A toy's powered turret, an upturned cup 31.2 mm across, needs a lid underneath that keeps its axle in. The datum is the turret's axis and the floor. The cup's rim is at z 4, and it turns in a well of 16.3 mm radius. The 2 mm axle lies along x at z 9. The cup holds it from above, with half bearings outside x 11.3 on both sides. Two wheels, 18 mm across, stand at x 6.3 to 10.7 on each side and reach the floor. A gear of 5.6 mm radius sits on the axle from x -4.5 to about -2. Screw bosses with 1.85 mm pilots end at z 6.2, at y 10 and -10. The toy weighs 425 g and half of that rests on these wheels, which presses the axle up into the cup; the lid takes the axle's load when the toy is lifted or dropped. It runs on hard floors and needs 2 mm of clearance. Make 100,000 a year.

The floor is close, so the lid is a flat ABS disc, 1.4 mm thick, with its underside at z 2.6. Its radius of 15.6 mm matches the cup. The gear dips into it, and the well that it needs would leave only 0.6 mm of floor. So a small blister with sloping sides makes that 1 mm, down to z 2.2. That is the lowest point.

Two posts rise to the axle's centre outside the wheels and close the half bearings with 0.2 mm of play. Windows leave the wheels 0.4 mm on each side. The screw seats are sunk as wells, so that the heads end above the underside and can't scrape. The lid rarely carries weight, so two screws are enough. Everything opens up or down, also the axle's half-round grooves, so the mould needs no slides.

The model, in build123d:

```python
"""Turret cover."""

from math import atan2, cos, degrees, dist, radians, sin, tan
from build123d import *

WALL = 1.4
THIN = 1.2
RIB_DRAFT = 0.6
PLAY = 0.2  # on the diameter of a running fit
PIN = 2
CLEAR = 2.6
WELL = 5.4


def swung(point, centre, angle):
    """A point turned anticlockwise about a centre."""
    u, v, a = point[0] - centre[0], point[1] - centre[1], radians(angle)
    return centre[0] + u * cos(a) - v * sin(a), centre[1] + u * sin(a) + v * cos(a)


def step(point, length, angle):
    """The point that lies a length away, at an angle."""
    return swung((point[0] + length, point[1]), point, angle)


def bearing(a, b):
    """The angle of the line from a to b."""
    return degrees(atan2(b[1] - a[1], b[0] - a[0]))


AXLE_CROWN_RING = (4.25, 5.4)
CROWN_REACH = 4.5
DRIVE_WHEEL_D = 18
DRIVE_WHEEL_X = (6.3, 10.7)
DRIVE_Z = DRIVE_WHEEL_D / 2
TURRET_R = 15.6
TURRET_Z = (4, 19.8)
TURRET_BEARING_X = (11.3, 12.7)
TURRET_SCREW_Y = 10
TURRET_SEAT_Z = 6.2
BLISTER_Z = 2.2


def plane(axis, level):
    """The sketch plane square to an axis."""
    return {"x": Plane.YZ.offset(level), "y": Plane.XZ.offset(-level), "z": Plane.XY.offset(level)}[axis]


def point(axis, level, at):
    """A sketch point in space."""
    return tuple(plane(axis, level).from_local_coords(tuple(at)))


def way(axis, sign=1):
    """The direction along an axis."""
    return Vector(*(a == axis for a in "xyz")) * (1 if sign > 0 else -1)


def rect(u0, u1, v0, v1, radius=0):
    return [(u0, v0, radius), (u1, v0, radius), (u1, v1, radius), (u0, v1, radius)]


def rounded(corners):
    """The lines and arcs of an outline."""
    runs, edges = [], []
    for before, here, after in zip(corners[-1:] + corners, corners, corners[1:] + corners[:1]):
        radius, turn = here[2] if here[2:] else 0, (bearing(here, after) - bearing(before, here) + 180) % 360 - 180
        reach, crown = radius * abs(tan(radians(turn / 2))), radius / cos(radians(turn / 2)) - radius
        runs.append((step(here, reach, bearing(here, before)), step(here, crown, bearing(before, here) + turn / 2 + (90 if turn > 0 else -90)),
                     step(here, reach, bearing(here, after))))
    for (start, middle, end), following in zip(runs, runs[1:] + runs[:1]):
        if dist(start, end) > 1e-6:
            edges.append(Edge.make_three_point_arc(start, middle, end))
        if dist(end, following[0]) > 1e-6:
            edges.append(Edge.make_line(end, following[0]))
    return edges


def sketch(axis, level, corners):
    with BuildSketch(plane(axis, level), mode=Mode.PRIVATE) as outline:
        make_face(rounded(corners))
    return outline.sketch


def prism(axis, start, end, corners, angle=0, edge=0):
    """An outline extruded from start to end, narrowing on the way by a draft angle, with a radius round its end."""
    along = way(axis, end - start)
    with BuildPart(mode=Mode.PRIVATE) as feature:
        extrude(sketch(axis, start, corners), abs(end - start), dir=along)
        if angle:
            draft([f for f in feature.faces() if abs(f.normal_at().dot(along)) < 0.5], Plane(point(axis, start, (0, 0)), z_dir=along), angle)
        if edge > 0:
            fillet(feature.faces().sort_by(Axis((0, 0, 0), along))[-1].edges(), edge)
    return feature.part


def turned(axis, at, profile):
    """A revolve of (level, radius) corners about an axis through a sketch point."""
    frame = Plane(point(axis, 0, at), x_dir=way(axis), z_dir=way("yzx"["xyz".index(axis)]))
    with BuildPart(mode=Mode.PRIVATE) as feature:
        with BuildSketch(frame):
            make_face(rounded(profile))
        revolve(axis=Axis(frame.origin, way(axis)))
    return feature.part


def bar(axis, start, end, at, d, angle=0, lead=0):
    """A round boss, peg or hole from start to end, narrowing by a draft angle, with a lead-in chamfer at its end."""
    tip, back = d / 2 - abs(end - start) * tan(radians(angle)), lead if end < start else -lead
    return turned(axis, at, [(start, 0), (start, d / 2), *([(end + back, tip)] if lead else []), (end, tip - lead), (end, 0)])


def twin(*solids):
    """Features with their mirror images on the right side."""
    return [s for solid in solids for s in (solid, solid.mirror(Plane.YZ))]


def pad(*solids):
    add(list(solids))


def pocket(*solids):
    add(list(solids), mode=Mode.SUBTRACT)


def screw_well(axis, mouth, seat, at):
    """A sunk screw seat: its outer cone and the room for head and driver; the joint face lies at seat."""
    floor = seat + (WALL if mouth > seat else -WALL)
    grow = 2 * abs(seat - mouth) * tan(radians(RIB_DRAFT))
    return bar(axis, mouth, seat, at, WELL + 2 * THIN + grow, RIB_DRAFT), bar(axis, mouth, floor, at, WELL + grow, RIB_DRAFT)


def turret_cover_wells():
    return [screw_well("z", TURRET_Z[0] - WALL, TURRET_SEAT_Z, (0, y)) for y in (TURRET_SCREW_Y, -TURRET_SCREW_Y)]


def crown_well():
    return bar("x", -CROWN_REACH - 0.4, -1.8, (0, DRIVE_Z), 2 * AXLE_CROWN_RING[1] + 0.8)


low = TURRET_Z[0] - WALL
with BuildPart() as cover:
    pad(bar("z", low, TURRET_Z[0], (0, 0), 2 * TURRET_R), *[outer for outer, _ in turret_cover_wells()])
    pad(*twin(prism("z", TURRET_Z[0], DRIVE_Z, rect(TURRET_BEARING_X[0], TURRET_BEARING_X[1] + 1, -2.6, 2.6), RIB_DRAFT)))
    pad(prism("z", low, BLISTER_Z, rect(-CROWN_REACH - 1.3, -0.6, -4, 4, 1), 30))  # blister under the crown gear
    pocket(crown_well(), *[room for _, room in turret_cover_wells()])
    pocket(*twin(prism("z", 0, TURRET_Z[0], rect(DRIVE_WHEEL_X[0] - 0.4, DRIVE_WHEEL_X[1] + 0.4, -8.1, 8.1, 0.5))))
    pocket(bar("x", -TURRET_R, TURRET_R, (0, DRIVE_Z), PIN + PLAY),
           *[bar("z", low, TURRET_SEAT_Z, (0, y), CLEAR) for y in (TURRET_SCREW_Y, -TURRET_SCREW_Y)])

result = cover.part
```
